The boom's end plate bolts to the side of an upright square tube of 304, 152.4 outside, 6.35 wall and 387 long. The tube's inside can't be reached with a spanner once it is built, so the screws need something to bite in behind the wall.

There are six M10 × 30 countersunk screws, in two columns 52 either side of the wall's centre line. In each column they sit at 0 and ±165 from a point 190 above the tube's lower end. They pass 12.7 of end plate, then 11 holes in the wall.

The inside flat of the wall ends 66 from the centre line. Keep the middle clear for a 25 cable hole. The boom pulls up to 2 kN on each upper screw, on top of its tightening. One piece serves one column, so 80 a year. Damp indoor air.

The wall alone would give an M10 thread 6.35 of depth, too little to tighten against. Loose nuts can't be held in there. A strip with three threads, fixed behind each column of holes, solves both.

After plate and wall, 30 - 12.7 - 6.35 = 11 of screw is left. A 12.7 thick strip takes all of it, slightly more than one diameter, and the screw doesn't stick out.

At 26 wide it reaches from 39 to 65 off the centre line, inside the wall's flat and clear of the cable hole. At 360 long it ends 10 and 17 from the tube's openings, where a torch still reaches. So it is welded at its ends only.

It is 304, like the tube. The blank is laser-cut, and the threads are made after welding, through the wall's holes, so they line up.

The model, in CadQuery:

```python
"""Nut strip."""

import cadquery as cq

T13 = 12.7
ROOT_BOLT_Z = 165
STRIP_W = 26
STRIP_L = 360

result = (
    cq.Workplane("XY")
    .box(STRIP_W, STRIP_L, T13, centered=(True, True, False))
    .edges("|Z")
    .fillet(2)
    .faces(">Z")
    .workplane(origin=(0, 0, T13))
    .pushPoints([(0, 0), (0, -ROOT_BOLT_Z), (0, ROOT_BOLT_Z)])
    .hole(10)
)
```
